A sliding carriage in a monitor stand is held by friction: two coil springs push two shoes against the column. This piece presses on the springs' other ends. A single M3 screw, midway between them, draws it in and so sets the force.

From the screw's axis, the springs stand 11 mm to each side and are 8 mm across. Each pushes with 40 N as normally set and with 78 N at the tightest. Two parallel cheeks of the carriage stand 23 mm to each side of the axis. A 4 mm pin crosses from cheek to cheek, 13 mm below it. The piece must move freely towards the screw's thread by about 2.5 mm, and it must not turn along with the screw, or the springs would be dragged sideways. Indoors, lightly greased; 100,000 a year.

This is a small beam held in the middle and loaded about halfway to each end. A flat blank of 2 mm DC01 steel does it, with one hole and no bends, tumbled and zinc plated.

At the tightest setting the moment is 78 N x 11 mm = 858 N mm. The weakest section is beside the 3.6 mm screw hole, where 8.4 mm of width is left. The stress there is 858 / (8.4 x 2² / 6) = 153 MPa, and 79 MPa at the normal 40 N. This steel typically yields at about 200 MPa.

The blank is 45.4 mm long, which leaves 0.3 mm to each cheek. It slides freely, but a few degrees of turning bring its corners against the cheeks, so they hold it while the screw is set. A width of 12 mm carries the 8 mm springs fully and stays 5 mm clear of the pin.

The model, in FreeCAD:

```python
"""Brake bridge."""

import FreeCAD as App
import Part
from FreeCAD import Vector

SHEET = 2  # thickness of this blank and of the carriage's cheeks
M3_CLEAR = 3.6
CARRIAGE_W = 50
BRIDGE_W = 12

length = CARRIAGE_W - 2 * SHEET - 0.6

bridge = Part.makeBox(length, BRIDGE_W, SHEET, Vector(-length / 2, -BRIDGE_W / 2, 0))
upright = [e for e in bridge.Edges if e.BoundBox.ZLength > SHEET / 2]
bridge = bridge.makeFillet(1, upright)
bridge = bridge.cut(Part.makeCylinder(M3_CLEAR / 2, SHEET + 2, Vector(0, 0, -1)))

result = bridge
Part.show(result)
```
